Rear half of the cover round a vehicle's display head. Datum: the mast's axis, y forward, z up from the cover's underside. The front half, another part, meets yours at y 0.

- Mast top, 90 x 50 mm with R5 corners, enters from below.
- Threads below: M4 at x ±57, y -19, in a flange whose underside is at z 3.2.
- Threads above: M3 at x ±64, y -8, in a plate 191 mm wide with its top at z 174.7.
- A 17 mm stem leaves upward on the axis. It carries a scanner, whose mounting flange starts at z 188.7.
- Screen: visible area 180 x 112, centred at y -43, z 115, leaning 15° with its top toward the mast. Its bezel lies 5 mm behind your outer face, with 3 mm foam on it.

Nothing hangs on the cover, but it gets knocked, and must come off without unplugging anything. 200 a year.

The shape is a closed shell with a leaning face, awkward in sheet, and in full view. I mould it in PC-ABS, which stands knocks, with a 3 mm wall. From a sharp inner corner a knock can crack it, so the corners round the roof, and the upright ones beside the screen and in the chin, have a radius of half the wall, 1.5 mm. It clears the edges of the 191 mm plate by 0.2 mm. Behind the groove under the screen the wall steps inward by 1 mm, too little for that radius, so the step slopes. The inner corners that the model leaves sharp, along the top and bottom of this step, at its ends and along the chin's slopes, stand out on the mould's core, and the toolmaker rounds them there to the same 1.5 mm.

The mould opens along y. The sides, top and bottom taper by 0.5° away from the joint, so the half releases without slides, and the screen window opens in the same direction. Four holes lie across the pull and are drilled afterwards: two of 4.5 mm below and two countersunk 3.4 mm holes above.

The shell is 200 mm wide outside, so the 191 mm plate fits between its walls. A 3 mm wall and a 2 mm gap put the bezel 5 mm behind the face, so the 3 mm foam is squeezed by 1 mm.

The mast opening has 0.4 mm clearance all round, and the stem's hole is 18 mm. The edge stops 0.15 mm short of the joint. A low hump on top reaches z 181, below the scanner's flange.

The part in build123d (millimetres):

```python
"""Head housing."""

from collections import namedtuple
from functools import cache
from math import cos, radians, sin, tan
from build123d import *

SKIN = 2
HOLDER_T = 10
EAR_T = 2
MAST_W = 90
MAST_D = 50
MAST_R = 5
HEAD_W = 200
HEAD_H = 178
HEAD_WALL = 3
HEAD_EDGE = 2
ROOM_EDGE = HEAD_WALL / 2  # inside: a knock can crack PC-ABS from a sharp corner
CHIN_CUT, CHIN_OUT, CHIN_GROOVE = (30, 15), 4, (5, 1)
HUMP_W, HUMP_H, HUMP_RAMP = 80, 3, 6  # under the scanner
FACE_Y, FACE_Z, TILT = 62, 44, 15
FRONT_CHIN_Z, BROW_Y, BROW_Z = 21, 48, 146
SETBACK = 12  # the front half's face lies so much nearer the mast
HEAD_SEAM, DRAFT = 0.3, 0.5  # the halves meet over the mast's axis
SLOPE = tan(radians(DRAFT))
SCREEN_W, SCREEN_H, SCREEN_Z = 180, 112, 115
SCREEN_DROP = 33
SCREEN_GAP = 2
CHIN_SCREW_X = 57
CHIN_SCREW_Y = (-19, 19)
CROWN_SCREW = (64, 8)
STEM_D = 17
CLEARANCE = {3: 3.4, 4: 4.5, 5: 5.5, 6: 6.6, 8: 9}
SINK = {3: 6.72, 4: 8.96, 5: 11.2}  # ISO 10642 heads
X, Y, Z = Vector(1, 0, 0), Vector(0, 1, 0), Vector(0, 0, 1)
SIDES = (1, -1)
ON_BASE = (Align.CENTER, Align.CENTER, Align.MIN)
CUT = Mode.SUBTRACT
Drill = namedtuple("Drill", "at along d depth kind sink", defaults=("plain", 0))


def seat(at, out):
    """A place on a face whose normal is out."""
    out = Vector(out).normalized()
    return Location(Plane(origin=at, x_dir=X if abs(out.Z) > 0.999 else Z.cross(out), z_dir=out))


def block(xs, ys, zs, mode=Mode.ADD):
    with Locations((sum(xs) / 2, sum(ys) / 2, sum(zs) / 2)):
        Box(*(abs(b - a) for a, b in (xs, ys, zs)), mode=mode)


def both(half):
    return -half, half


def peg(d, zs, places=((0, 0),), plane=Plane.XY, mode=Mode.ADD):
    with Locations(*[plane.location * Pos(x, y, min(zs)) for x, y in places]):
        Cylinder(d / 2, abs(zs[1] - zs[0]), align=ON_BASE, mode=mode)


def slab(w, h, r, zs, places=((0, 0),), plane=Plane.XY, mode=Mode.ADD):
    """A rectangle with round corners, extruded; r of half its height makes a slot."""
    with BuildSketch(plane.offset(zs[0])) as outline:
        with Locations(*places):
            SlotOverall(w, h) if r == h / 2 else RectangleRounded(w, h, r)
    extrude(outline.sketch, zs[1] - zs[0], dir=plane.z_dir, mode=mode)


def turned(*profile, plane=Plane.XY, mode=Mode.ADD):
    """A revolve of the closed profile [(diameter, z), ...] about the plane's normal."""
    with BuildSketch(Plane(plane.origin, plane.x_dir, -plane.y_dir)) as section:
        Polygon(*[(d / 2, z) for d, z in profile], align=None)
    revolve(section.sketch, Axis(plane.origin, plane.z_dir), mode=mode)


def holes(kind, d, depth, along, places, sink=0):
    return [Drill(Vector(p), Vector(along), d, depth, kind, sink) for p in places]


def drill(drills):
    """Plain, tapped, reamed and countersunk holes; a blind one ends in the drill's point."""
    for h in drills:
        mouth = [(h.sink, 0), (h.d, (h.sink - h.d) / 2)] if h.sink else [(h.d, 0)]
        tip = h.depth + 0.3 * h.d * ("blind" in h.kind)
        turned((0, 0), *mouth, (h.d, h.depth), (0, tip), plane=Plane(seat(h.at, h.along)), mode=CUT)


FINGER_Y = BROW_Y - SKIN - HOLDER_T - EAR_T  # the face that the sensors behind the front half lie on
CROWN_Z = round(HEAD_H - HEAD_WALL - FINGER_Y * SLOPE, 1)
CHIN_SCREWS = [(s * CHIN_SCREW_X, y) for y in CHIN_SCREW_Y for s in SIDES]


def face_y(z, depth=0):
    """How far a screen face stands from the mast's axis, or a plane so deep behind it."""
    return FACE_Y - (z - FACE_Z) * tan(radians(TILT)) - depth / cos(radians(TILT))


REAR_SCREEN = Plane((0, -face_y(SCREEN_Z), SCREEN_Z), X, (0, -cos(radians(TILT)), sin(radians(TILT)))).location
SET_BACK_SCREEN = Pos(0, SETBACK) * REAR_SCREEN * Pos(0, -SCREEN_DROP)
SCREENS = [REAR_SCREEN, Rot(0, 0, 180) * SET_BACK_SCREEN]
SCREEN_FRONT = HEAD_WALL + SCREEN_GAP
CROWN_SCREWS = [(s * CROWN_SCREW[0], y) for y in both(CROWN_SCREW[1]) for s in SIDES]
CROWN_SCREW_Z = HEAD_H - CROWN_SCREW[1] * SLOPE


@cache
def head_form(wall):
    """The head's outside, or with a wall the room in it. It tapers both ways from the seam."""
    cut_x, cut_z = CHIN_CUT
    sill, lintel = (face_y(z) - SETBACK for z in (FRONT_CHIN_Z, BROW_Z - 3))
    rear, front, half, top = FACE_Y + CHIN_OUT, sill + CHIN_OUT / 4, HEAD_W / 2, HEAD_H + HUMP_H + 1
    right = [(half - cut_x, 0), (half, cut_z), (half, HEAD_H), (HUMP_W / 2 + HUMP_RAMP, HEAD_H), (HUMP_W / 2, HEAD_H + HUMP_H)]
    with BuildPart() as form:
        with BuildSketch(Plane.XZ) as seam:
            Polygon(*right, *[(-x, z) for x, z in reversed(right)], align=None)
            if wall:
                offset(amount=-wall, kind=Kind.INTERSECTION)
        extrude(seam.sketch, half, both=True, taper=DRAFT)
        with BuildSketch(Plane.YZ) as flank:
            Polygon((cut_z - rear, 0), (front - 10, 0), (front, 10), (front, FRONT_CHIN_Z - 2), (sill, FRONT_CHIN_Z), (lintel, BROW_Z - 3), (BROW_Y, BROW_Z), (BROW_Y, top),
                    (-face_y(top), top), (-FACE_Y, FACE_Z), (-rear, FACE_Z - 3), (-rear, cut_z), align=None)
            if wall:
                offset(amount=-wall, kind=Kind.INTERSECTION)
        extrude(flank.sketch, HEAD_W, both=True, mode=Mode.INTERSECT)
        crown = [e for e in form.edges() if e.center().Z > HEAD_H - wall - 2 and abs(e.center().Y) > 1]
        flanks = [e for e in form.edges() if abs(e.center().X) > half - wall - 2 and e.length > 100 and abs(e.center().Y) > 1]
        chin = [e for e in form.edges() if wall and abs(e.center().X) > half - wall - 2 and e.length > 10 and e.center().Y < -FACE_Y]
        fillet(crown + flanks + chin, ROOM_EDGE if wall else HEAD_EDGE)
        low, high, depth = FACE_Z - wall / 2, FACE_Z + CHIN_GROOVE[0] + wall, CHIN_GROOVE[1] + wall
        with BuildSketch(Plane.YZ) as groove:
            # inside, the step behind the groove slopes at both ends
            Polygon((-rear, low - 2 * wall), (-face_y(low, depth), low), (-face_y(high, depth), high), (-rear, high + 7 * wall), align=None)
        extrude(groove.sketch, HEAD_W, both=True, mode=CUT)
    return form.part


@cache
def head_shell():
    with BuildPart() as shell:
        add(head_form(0))
        add(head_form(HEAD_WALL), mode=CUT)
        for screen in SCREENS:
            with BuildSketch(Plane(screen)) as window:
                RectangleRounded(SCREEN_W, SCREEN_H, 2)
            extrude(window.sketch, SCREEN_FRONT, dir=Y, both=True, mode=CUT)
        slab(MAST_W + 0.8, MAST_D + 0.8, MAST_R, (0, HEAD_WALL + 1), mode=CUT)
        peg(STEM_D + 1, (CROWN_Z - 1, HEAD_H + HUMP_H), mode=CUT)
    return shell.part


def head_holes(half):
    chin = holes("plain", CLEARANCE[4], HEAD_WALL + 0.5, Z, [(*p, 0) for p in CHIN_SCREWS[half]])
    return chin + holes("plain", CLEARANCE[3], HEAD_WALL + 0.5, -Z, [(*p, CROWN_SCREW_Z) for p in CROWN_SCREWS[half]], SINK[3])


HEAD_HOUSING_HOLES = head_holes(slice(2))


def head_housing_moulding():
    with BuildPart() as housing:
        add(head_shell())
        block(both(HEAD_W), (-HEAD_SEAM / 2, HEAD_W), both(2 * HEAD_H), CUT)
    return housing.part


with BuildPart() as housing:
    add(head_housing_moulding())
    drill(HEAD_HOUSING_HOLES)

result = housing.part
```
